A battery tray hangs on a vehicle's firewall. Two arms hold it from above; this bracket ties the rear of its pan to the two lower bolts.

Requirements, from the point midway between those bolts on the firewall's face:
- Bolts: 3/8-16 UNC, 39 mm to each side, on 25.4 x 2 mm washers. Allow at least 2 mm of adjustment each way.
- Pan: its flat underside is level, 35.1 mm below the bolts, and runs from 28 to 108 mm ahead of the firewall. The pan's rear wall stands 23.5 mm ahead.
- An 8 mm drain in the pan, 34 mm ahead and 24 mm to the right as one faces the firewall, must stay open.
- Room: 70 mm to each side.
- Loads: 1,100 N down; 680 N sideways, acting 116 mm ahead of the firewall.
- Wet, salty under-bonnet air.
- 10,000 a year.

Sideways load decides the thickness. It twists the tray and pulls one bolt with 680 x 116/78 = 1,010 N, on a lever of 24 mm from the foot to the washer's edge. Half the bracket's 108 mm width, in 3.42 mm S355 steel, then sees 231 MPa against a yield of 355.

The shape is a plain angle, pierced, bent and parted from coil slit to its width, with an inside radius of one thickness. The slots are 14 mm wide and 17 mm high. The upright is just tall and wide enough to keep the whole washer within its edges at either end of the bolt's play.

The foot runs 74 mm forward. This leaves 32 mm of flat ahead of the drain opening for welding to the pan. That opening is 16 mm across, so it clears the pan's drain by 4 mm all round.

Bare S355 would rust in this air, so the whole tray is phosphated and powder-coated after welding.

The model, in CadQuery:

```python
"""Firewall bracket.

The origin is on the firewall's face, level with the foot's underside: 38.5 mm below the point midway between the bolts.
-Y runs ahead, +Z up, and +X to the right as one faces the firewall.
"""

import cadquery as cq

FIREWALL_Y = 117  # the firewall's face, from the pan's middle, as are DRAIN_X, DRAIN_Y and BRACKET_X
DRAIN_X = 44.5
DRAIN_Y = 83
BRACKET_T = 3.42  # 10 gauge, for the prying at its bolts at 3 g sideways
BRACKET_X, BRACKET_W, BRACKET_H = -68.5, 108, 55
BRACKET_FOOT, BRACKET_DRAIN = 74, 16
BRACKET_DRAIN_AT = (-DRAIN_X - BRACKET_X, DRAIN_Y - FIREWALL_Y)
SLOT_W, SLOT_L, SLOT_PITCH, SLOT_Z = 14, 17, 78, 38.5  # for 3/8-16 UNC bolts on USS washers
EDGE_R = 1.5


def angle_section(foot, leg, t):
    """An L with its outer corner at the origin, the foot along -Y and the leg along +Z."""
    return (
        cq.Workplane("YZ")
        .moveTo(-foot, 0)
        .lineTo(-2 * t, 0)
        .tangentArcPoint((0, 2 * t), relative=False)
        .lineTo(0, leg)
        .lineTo(-t, leg)
        .lineTo(-t, 2 * t)
        .tangentArcPoint((-2 * t, t), relative=False)
        .lineTo(-foot, t)
        .close()
    )


section = angle_section(BRACKET_FOOT, BRACKET_H, BRACKET_T)
slots = (
    cq.Workplane("XZ")
    .center(0, SLOT_Z)
    .rarray(SLOT_PITCH, 1, 2, 1)
    .slot2D(SLOT_L, SLOT_W, 90)
    .extrude(BRACKET_T)
)
drain = cq.Workplane("XY").moveTo(*BRACKET_DRAIN_AT).circle(BRACKET_DRAIN / 2).extrude(BRACKET_T)
bracket = (
    section.extrude(BRACKET_W / 2, both=True)
    .edges("(|Y and >Z) or (|Z and <Y)")
    .fillet(EDGE_R)
    .cut(slots)
    .cut(drain)
)

result = bracket
```
